- A drone's propeller has two folding blades, pivoted 30 mm either side of the rotor's axis on a hub. This part ties the tops of both pivots together.
- It rests on a central pillar 13 mm across, and at each pivot on the end of a steel bush 6.9 mm across. All three faces are level.
- M4 threads wait below: one in the pillar, and one under each bush, 9.15 mm below the bar's seat. The pivot bolts are M4 × 18 with 7 mm heads.
- At each pivot a friction washer 18 mm across must be fully covered.
- At 6,200 rpm each blade pulls outward with about 2.0 kN. Half of that comes to this part.
- Outdoors, rain. It must be light and balanced.
- 1,800 a year.

Two opposite pulls of 1 kN make this a tie, so a flat bar does the work. It is milled from 6061-T6 and anodised black against rain.

The washers set the plan: 18 mm wide with round ends about each pivot, 78 mm long. At 4.5 mm thick, the weakest section runs through a bolt hole and its counterbore. About 54 mm² remain there, and 1 kN gives 19 MPa.

The three holes are 4.2 mm, with counterbores 8 mm wide and 1.9 mm deep. They let an 18 mm pivot bolt reach 6.3 mm into its thread; from the bar's top face it would reach only 4.4 mm.

Four pockets, 1.5 mm deep, lie between the holes and save 1.4 g. They are symmetrical about the axis, so the balance stays. The top edge has a 1 mm chamfer. All shaping is done from the top in one clamping, and then the back is faced to thickness.

The model, in CadQuery:

```python
"""Hub bar."""

import cadquery as cq

BLADE_PIVOT = 30
HUB_W = 18
BUSH_BORE = 4.2
BAR_T, BAR_SINK, BAR_SINK_D, BAR_POCKET, BAR_POCKET_X = 4.5, 1.9, 8, (20, 4.4, 1.5), 4


def corners(x, y):
    return [(x, y), (-x, y), (-x, -y), (x, -y)]


PIVOTS = [(0, BLADE_PIVOT), (0, -BLADE_PIVOT)]
BAR_POCKETS = corners(BAR_POCKET_X, BLADE_PIVOT / 2)


def make_hub_bar():
    return (
        cq.Workplane("XY")
        .slot2D(2 * BLADE_PIVOT + HUB_W, HUB_W, 90)
        .extrude(BAR_T)
        .faces(">Z")
        .edges()
        .chamfer(1)
        .faces(">Z")
        .workplane(origin=(0, 0, 0))
        .pushPoints([(0, 0), *PIVOTS])
        .cboreHole(BUSH_BORE, BAR_SINK_D, BAR_SINK)
        .pushPoints(BAR_POCKETS)
        .slot2D(*BAR_POCKET[:2], 90)
        .cutBlind(-BAR_POCKET[2])
    )


result = make_hub_bar()
```
